- Guides a carton into one corner of a drone's parcel cradle as a person lowers it from above. 200 a year.
- Datum: the axis of a 6.35 mm tie rod along y; x outward from the carton, z up.
- The carton's end face is at x -11 when centred, and should have 3 mm of play.
- A cradle plate, 2.7 mm thick, stands at the rod's end with its inner face at y 10. Its upper arm lies between z -6 and z 17 and ends at x 6. The carton slides down this face, with 6 mm of play.
- The plate has a 3.4 mm hole at x 0, z 10.
- The carton may arrive 9 mm off along x and 12 mm off along y.
- Cable holders begin at y 20.
- Load: knocks from a 5 kg carton.

The carton can arrive 9 mm and 12 mm off, against plays of 3 and 6 mm, so both faces need a lead-in of 6 mm. That means slopes in two directions in one small corner piece, which suits PA12 printed from powder. It is smooth enough for card and takes knocks.

The inner face stands at x -8, which gives the 3 mm of play. From z 13 it slopes back 6 mm to the top at z 29. Beside it, a second slope starts just above the plate's edge and flares 6 mm outward over it. This slope runs 14 mm along the plate beyond the inner face, so the carton's side meets a ramp and not the sheet's edge. It ends at y 17, short of the cable holders.

A 6.6 mm bore slides over the rod. One thread-forming screw through the plate enters a 2.3 mm hole and stops the guide turning.

CAD program (CadQuery, mm):

```python
"""Carton guide right."""

import cadquery as cq

PILOT = 2.3
CARTON_X = 130
CARTON_PLAY = 3
GUIDE_X, ARM_END, ARM_LOW, ARM_TOP, TIE_X, TIE_Z, TIE_D, GUIDE_SCREW_Z = CARTON_X + CARTON_PLAY, 147, 15, 38, 141, 21, 6.35, 31
GUIDE_TOP, GUIDE_FLARE, GUIDE_HALF = 50, 6, 10

side = 1

inner, outer, low, edge, top = GUIDE_X - TIE_X, ARM_END - TIE_X, ARM_LOW - TIE_Z, ARM_TOP - TIE_Z + 0.2, GUIDE_TOP - TIE_Z
face, mouth = side * GUIDE_HALF, side * (GUIDE_HALF + GUIDE_FLARE)

guide = (
    cq.Workplane("XZ", origin=(0, -face, 0))
    .polyline([(inner, low), (outer, low), (outer, edge), (2, top), (inner + GUIDE_FLARE, top), (inner, edge - 4)])
    .close()
    .extrude(-(face + mouth + side * 1.2))
    .edges("|Y").edges("<X").edges(">Z").fillet(4)
    .edges("|Y").edges("<Z").fillet(2)
)
below = (
    cq.Workplane("XZ", origin=(0, face, 0))
    .moveTo(inner, low)
    .lineTo(outer, low)
    .lineTo(outer, edge)
    .lineTo(inner, edge)
    .close()
    .extrude(face - 2 * mouth)
)
flare = (
    cq.Workplane("YZ")
    .polyline([(face, edge), (mouth + side * 1.2, edge), (mouth + side * 1.2, top), (mouth, top), (face, edge + 1.2)])
    .close()
    .extrude(inner - 14)
)
tie = cq.Workplane("XZ").circle((TIE_D + 0.25) / 2).extrude(GUIDE_HALF, both=True)
screw = cq.Workplane("XZ").center(0, GUIDE_SCREW_Z - TIE_Z).circle(PILOT / 2).extrude(GUIDE_HALF, both=True)

result = guide.cut(below).union(flare).cut(tie).cut(screw)
```
